Inside a thin steel case, a glass optical chip must lie in line with its input fibre and feel none of the case's bending. This piece carries it. Lengths run from the end piece that closes the input end; heights run from the case floor.

1. The room is 25.8 mm wide and 3.5 mm high, with 0.5 mm corners.
2. The chip is 17.8 long, 4.7 wide and 2 mm thick. Its input end is at 9.0 mm, and its light plane, at mid-thickness, must lie 1.75 mm up. Both ends slant 8 degrees, the upper edge leading toward the input.
3. Ahead of it are a glass capillary 1.8 mm across, 5 mm long, and 4 mm of bare fibre. Neither may be touched.
4. A wider glass block is joined to the chip's far end and must hang free.
5. A thumb presses the lid with 50 N.
6. Temperatures are -40 to +85 °C; 50,000 pieces a year.

Soft support that stays soft at -40 °C points to silicone, compression-moulded with its slots open upward along the pull.

The block fills the room's 25.8 x 3.5 mm section, so the case walls centre it. Its solid cheeks, about 10 mm wide on each side of the chip, prop the lid against the floor under a thumb.

The floor under the chip is 0.65 mm. With 0.1 mm of adhesive and half the chip's thickness, that puts the light plane at 1.75 mm. The chip's slot is 4.9 mm wide, 0.1 mm clear a side for adhesive.

A shoulder at 8.86 mm meets the leading upper edge of the slanted end and sets the chip's place. Ahead of it the slot narrows to 3 mm, which passes the capillary with 0.6 mm a side and 0.2 mm below.

The block is 26 mm long. The chip's far end, at 26.8 mm, stands out beyond it, so the joined glass block hangs clear.

CAD program (CadQuery, mm):

```python
"""Bedding. A soft cradle. The channel's walls centre it, its slot locates the chip, and its cheeks prop floor and cover against a thumb.

The origin is on the inner face of the end piece at the input, midway across and 1.75 mm above the case floor. y points up, and the block runs from there toward -z."""

from math import radians, tan
import cadquery as cq

POLISH = 8  # slant of every optical face
CASE_W = 28
CASE_H = 4.5
SHEET, BOND = 0.5, 0.1  # bears a thumb's 50 N across the case
BEND_R = SHEET  # the long edges are as sharp as 304 bends
CHANNEL_W = CASE_W - 2 * (SHEET + BOND)
END_W, END_H = CHANNEL_W - 2 * SHEET, CASE_H - 2 * SHEET  # end boots and bedding fill the case's section
CHIP_W = 4.7
CHIP_H = 2
INPUT_L = 5
INPUT_SPAN = 4  # of bare fibre, between the end piece and the capillary
BED_L, BED_GAP = 26, 3  # it runs from the end piece at the input; the gap passes the capillary
BED_T = (END_H - CHIP_H) / 2 - BOND  # with its glue it sets the waveguides level with the input lead

shoulder = INPUT_SPAN + INPUT_L - CHIP_H / 2 * tan(radians(POLISH))  # stops the chip's slanted end
bedding = cq.Workplane("XY").rect(END_W, END_H).extrude(-BED_L).edges("|Z").fillet(BEND_R)
for start, width in ((0, BED_GAP), (shoulder, CHIP_W + 2 * BOND)):
    slot = (
        cq.Workplane("XY", origin=(0, BED_T, -start))
        .rect(width, END_H)
        .extrude(start - BED_L)
    )
    bedding = bedding.cut(slot)

result = bedding
```
